The rear of a robot's elbow housing has an opening through which a motor is fitted and, later, changed. Close it, and let the arm's cables in.

Seen from behind, with the opening's centre as origin: the opening is 96 wide and 82 high, with corners of radius 12, in a flat milled face. Four M4 threads surround it on a rectangle of 112 x 92.

Six cables enter together through a slit rubber grommet, centred 20 to the right and 10 up. The grommet needs a round hole of 44 and has a groove for sheet 2 mm thick. The cables flex outside as the elbow moves, so the grommet takes some pull; no other load acts.

It's used indoors, it moves with the arm, and fitters handle it. We need 40 a year.

A flat plate is enough, since the face is milled and the only load is the cables' pull. The grommet's groove sets the thickness at 2 mm. Aluminium 5052 keeps weight off a moving joint and needs no paint indoors. The outline and all holes are laser-cut in one go, without a tool; tumbling then takes off the sharp edges.

The plate is 126 x 106, with 7 mm from each screw's centre to the edge and corners of radius 7 round the screws. It laps the opening by 15 mm at the sides and 12 above and below.

The 44 mm hole lies at (20, 10). Its edge reaches 42 across and 32 up, so the whole hole falls within the opening, and at least 21 mm of sheet is left to the plate's edge. The four screw holes are 4.5, for M4.

CAD program (build123d, mm):

```python
"""Elbow cover."""

from types import SimpleNamespace as Sizes
from build123d import *

CLEAR = {3: 3.4, 4: 4.5, 5: 5.5, 6: 6.6, 8: 9, 10: 11, 12: 13.5, 16: 17.5, 20: 22}
ELBOW_WAYS = Sizes(arm=(-20, 158, 44), wrist=(-75, 187, 24), box=(-10, 150, 30))  # across, height, diameter
ELBOW_COVER = Sizes(window=(96, 82), bolts=(112, 92), plate=(126, 106, 2), z=148)


def corners(length, width):
    return [(sx * length / 2, sy * width / 2) for sx, sy in ((1, 1), (-1, 1), (-1, -1), (1, -1))]


def plate(length, width, thick, r, holes):
    """A laser-cut plate; holes: (spots, diameter)."""
    with BuildPart() as part:
        with BuildSketch():
            RectangleRounded(length, width, r)
            for spots, d in holes:
                with Locations(*spots):
                    Circle(d / 2, mode=Mode.SUBTRACT)
        extrude(amount=thick)
    return part.part


GROMMET_AT = (-ELBOW_WAYS.arm[0], ELBOW_WAYS.arm[1] - ELBOW_COVER.z)

result = plate(*ELBOW_COVER.plate, 7, [(corners(*ELBOW_COVER.bolts), CLEAR[4]), ([GROMMET_AT], ELBOW_WAYS.arm[2])])
```
